We need the pinion that turns a two-station work table. It meshes with a bought slewing ring: external teeth, module 3, 112 teeth, 20° pressure angle, 24 mm wide. It sits on a gearbox shaft of 20 mm with a 6 mm key. The shaft's end is level with the far side of the ring's teeth, and its shoulder lies 36 mm back from there.

The gearbox may stand 185 to 200 mm from the ring's axis; you set the distance. For service the gearbox drops out through an 80 mm bore with the pinion still on it.

The table asks for 400 N m, 900 at peak, and reverses at every change of work. The mesh is greased and guarded. The gearbox turns best at more than six times the table's speed. Quantity: 150 a year.

Seventeen teeth is about the fewest that a 20° hob cuts without undercut, and it gives 112 / 17 = 6.6:1. The centre distance becomes 3 x 129 / 2 = 193.5 mm, and the 57 mm tip circle passes the 80 mm bore.

At peak the tooth force is 900 / 0.168 = 5.4 kN. On a face of 24 mm the root sees 5,400 / (24 x 3 x 0.303) = 248 MPa, reversing. That calls for 42CrMo4 with induction-hardened teeth, not plain mild steel. The blank is turned, the teeth are hobbed, the keyway is broached and the bore is ground after hardening.

The teeth take the outer 24 mm of the shaft. The other 12 mm become a hub of 40 mm, which lengthens the key and holds an M5 set screw. The screw stands over the keyway and presses on the key, so it marks no shaft and stops the pinion from creeping along.

CAD program (build123d, mm):

```python
"""Beam pinion."""

import math
from typing import NamedTuple
from build123d import *

O, X, Y, Z = Vector(), Vector(1, 0, 0), Vector(0, 1, 0), Vector(0, 0, 1)
ADD, CUT = Mode.ADD, Mode.SUBTRACT
PITCH = {3: 0.5, 4: 0.7, 5: 0.8, 6: 1, 8: 1.25, 10: 1.5, 12: 1.75, 16: 2, 20: 1.5, 25: 1.5}
LEAD = 0.5  # lead-in of bores and spigots


class Holes(NamedTuple):
    """Like holes whose mouths lie at spots, on a face that looks along out."""

    spots: list
    out: Vector
    d: float
    depth: float
    kind: str = "through"  # through, blind, tapped (blind), threaded (through), reamed (through), dowel (blind)
    well: tuple = None  # counterbore: diameter, and how far it reaches above the mouth
    sink: float = 0  # countersink diameter
    point: float = 140  # the drill's


def square_to(at, axis):
    """The plane through a point, square to an axis."""
    return Plane(at, x_dir=Y if abs(axis.X) > 0.5 else X, z_dir=axis)


def both(size, about=0):
    return about - size, about + size


def threaded(spots, out, d, depth):
    return Holes(spots, out, d, depth, "threaded")


KEY, KEYWAY = 6, 2.8  # DIN 6885: width, and depth in the hub
PEDESTAL_H = 525
SLEW_MODULE = 3
SLEW_PINION = 17
SLEW_PILOT = 2
SLEW_Z = PEDESTAL_H - SLEW_PILOT
PLANETARY_SHAFT = 20
SLEW_TEETH_Z = (SLEW_Z + 14, SLEW_Z + 38)


def revolved(profile, at=O, axis=Z, mode=ADD):
    """Revolves (radius, height) points about an axis through a point."""
    plane = Plane(at, x_dir=square_to(at, axis).x_dir, z_dir=square_to(at, axis).x_dir.cross(axis))
    with BuildSketch(plane) as section:
        with BuildLine():
            Polyline(*profile, close=True)
        make_face()
    revolve(section.sketch, Axis(at, axis), mode=mode)


def seat(d, depth, at, out, lead=LEAD):
    """A bore with a lead-in, sunk into the face at a point."""
    revolved([(0, -depth), (d / 2, -depth), (d / 2, -lead), (d / 2 + lead, 0), (0, 0)] if lead else [(0, -depth), (d / 2, -depth), (d / 2, 0), (0, 0)], at, out, CUT)


def block(xs, ys, zs, r=0, along=Z, mode=ADD):
    """A box between two corners, its edges along one axis rounded."""
    with BuildPart(mode=Mode.PRIVATE) as box:
        with Locations(Vector(*[sum(v) / 2 for v in (xs, ys, zs)])):
            Box(*[abs(v[1] - v[0]) for v in (xs, ys, zs)])
        if r:
            fillet(box.edges().filter_by(Axis(O, along)), r)
    add(box.part, mode=mode)


def hole_profile(h):
    r, point = h.d / 2, math.tan(math.radians(90 - h.point / 2))
    mouth = [(h.sink / 2, 0), (r, r - h.sink / 2)] if h.sink else [(r, 0)]
    if h.well:
        mouth = [(h.well[0] / 2, h.well[1]), (h.well[0] / 2, 0), (r, 0)]
    if h.kind == "tapped":
        core, deep = (h.d - PITCH[h.d]) / 2, h.depth + 2 * PITCH[h.d]
        floor = [(r, -h.depth), (core, -h.depth), (core, -deep), (0, -deep - core * point)]
    elif h.kind in ("blind", "dowel"):
        floor = [(r, -h.depth), (0, -h.depth - r * point)]
    else:
        floor = [(r, -h.depth), (0, -h.depth)]
    return [(0, mouth[0][1]), *mouth, *floor]


def drill(*patterns):
    for h in patterns:
        with BuildPart(mode=Mode.PRIVATE) as cutter:
            revolved(hole_profile(h))
        with Locations(*[square_to(p, h.out) for p in h.spots]):
            add(cutter.part, mode=CUT)


def gear_outline(module, teeth, z=0):
    """Involute teeth at 20 degrees, the first on +x, with a backlash of 0.05 modules."""
    pitch = module * teeth / 2
    base, tip, root = pitch * math.cos(math.radians(20)), pitch + module, pitch - 1.25 * module

    def involute(r):
        angle = math.acos(min(base / r, 1))
        return math.tan(angle) - angle

    def point(r, tooth, side):
        turn = 2 * math.pi * tooth / teeth + side * ((math.pi / 2 - 0.05) / teeth + involute(pitch) - involute(r))
        return r * math.cos(turn), r * math.sin(turn)

    low = max(base, root)
    flank = (low, (low + tip) / 2, tip)
    with BuildSketch(Plane.XY.offset(z), mode=Mode.PRIVATE) as outline:
        with BuildLine():
            for k in range(teeth):
                for side in (-1, 1):
                    ThreePointArc(*[point(r, k, side) for r in flank])
                    if low > root:
                        Line(point(root, k, side), point(low, k, side))
                RadiusArc(point(tip, k, -1), point(tip, k, 1), -tip)
                RadiusArc(point(root, k, 1), point(root, k + 1, -1), -root)
        make_face()
    return outline.sketch


def eased(corners):
    """A profile whose corners carry a third number are chamfered by it."""
    points = []
    for before, (r, h, *size), after in zip([corners[-1], *corners], corners, [*corners[1:], corners[0]]):
        for other in (before, after) if size else [None]:
            way = (Vector(other[0] - r, other[1] - h).normalized() * size[0]) if size else O
            points.append((round(r + way.X, 3), round(h + way.Y, 3)))
    return [p for p, q in zip(points, [*points[1:], points[0]]) if p != q]


SLEW_HUB = 40
SLEW_HUB_H = 12


def tip_r(module, teeth):
    return module * (teeth + 2) / 2


BEAM_PINION = (PLANETARY_SHAFT, SLEW_HUB, SLEW_HUB_H, tip_r(SLEW_MODULE, SLEW_PINION), SLEW_TEETH_Z[1] - SLEW_TEETH_Z[0])
BEAM_PINION_SCREW = threaded([Vector(SLEW_HUB / 2, 0, BEAM_PINION[4] + SLEW_HUB_H / 2)], X, 5, SLEW_HUB / 2 - 8)


def pinion(module, teeth, bore, hub, hub_h, tip, width):
    extrude(gear_outline(module, teeth), amount=width)
    revolved(eased([(0, width), (hub / 2, width), (hub / 2, width + hub_h, LEAD), (0, width + hub_h)]))
    seat(bore, width + hub_h, O, -Z)
    seat(bore, 1, Z * (width + hub_h), Z)
    block((0, bore / 2 + KEYWAY), both(KEY / 2), (0, width + hub_h), mode=CUT)


with BuildPart() as gear:
    pinion(SLEW_MODULE, SLEW_PINION, *BEAM_PINION)
    drill(BEAM_PINION_SCREW)

result = gear.part
```
